Rear closure of an underwater turbine's housing, through which the generator's cable leaves.

Requirements, from the joint face:
- The housing is 45 mm across with a 30 mm bore, free to a depth of at least 6 mm. Four M3 threads, 10 deep, lie on radius 18.75.
- Seal with an O-ring of 27 x 1.5.
- The cable is 3 mm. It passes through a rubber feedthrough of 10 mm free diameter, whose wall should be squeezed by 10 to 15%.
- A 3 mm steel bracket is bolted on behind by the same four screws and carries the whole turbine. Its 7 mm hole keeps the feedthrough from being pushed out.
- Fresh water, 0.4 m deep, for a year. The current pushes with about 6 N.
- 40 a year.

Two seals decide this part: one round the spigot and one round the cable. Turned from acetal, both are cut true to the same axis, and nothing corrodes.

The spigot is 29.94 mm across and 6 long. Its groove has a 27.6 mm root and is 2.1 wide, which leaves 1.2 mm for the 1.5 mm ring, a squeeze of 20%.

The cable's hole is 9 mm, straight through all 14 mm of cap and spigot. The feedthrough's wall is (10 - 3) / 2 = 3.5 mm free and 3 mm in the hole, so it is squeezed by 14% along its whole length.

The flange is 45 mm across and 8 thick, with four 3.4 mm holes. With the 3 mm bracket behind it, M3 x 20 screws take 9 mm of the housing's thread. The cap sits flat between housing and bracket, so it is only compressed.

CAD program (build123d, mm):

```python
"""Pod cap."""

from math import cos, radians, sin
from build123d import *

CLEAR = {2: 2.4, 3: 3.4, 4: 4.5, 5: 5.5, 6: 6.6}  # ISO 273 medium
BREAK = 0.5  # lead-in chamfers
RUN = 0.06  # play of a running fit, taken off the shaft
POD_D = 45
POD_BORE = 30
POD_SCREW_R = 18.75
SPIGOT_L, GROOVE_D, GROOVE_W = 6, 27.6, 2.1  # piston groove for a 27 x 1.5 O-ring
CAP_T, FEED_D = 8, 9


def polar(r, angle, z=0):
    return (r * cos(radians(angle)), r * sin(radians(angle)), z)


def ring(r, count, start=0, z=0):
    return [polar(r, start + k * 360 / count, z) for k in range(count)]


def half_section(points):
    """A closed outline of (radius, height) in the XZ plane, to be revolved about Z."""
    with BuildSketch(Plane.XZ) as section:
        Polygon(*points, align=None)
    return section.sketch


def rims(part, *heights):
    """The round edges of a turned piece that lie at those heights."""
    return [e for e in part.edges().filter_by(GeomType.CIRCLE) if any(abs(e.arc_center.Z - z) < 1e-4 for z in heights)]


POD_SCREWS = ring(POD_SCREW_R, 4, 45)
SPIGOT_R = (POD_BORE - RUN) / 2


def spigot(root, way):
    """Outline of a spigot with its O-ring groove, from its root outward."""
    land = (SPIGOT_L - GROOVE_W) / 2
    steps = [(SPIGOT_R, 0), (SPIGOT_R, land), (GROOVE_D / 2, land), (GROOVE_D / 2, land + GROOVE_W), (SPIGOT_R, land + GROOVE_W), (SPIGOT_R, SPIGOT_L - BREAK), (SPIGOT_R - BREAK, SPIGOT_L)]
    return [(r, root + way * z) for r, z in steps]


with BuildPart() as part:
    revolve(half_section([(POD_D / 2, CAP_T), (POD_D / 2, 0), *spigot(0, -1), (FEED_D / 2, -SPIGOT_L), (FEED_D / 2, CAP_T)]), Axis.Z)
    chamfer(rims(part, CAP_T), BREAK)
    with Locations(*POD_SCREWS):
        Hole(CLEAR[3] / 2)

result = part.part
```
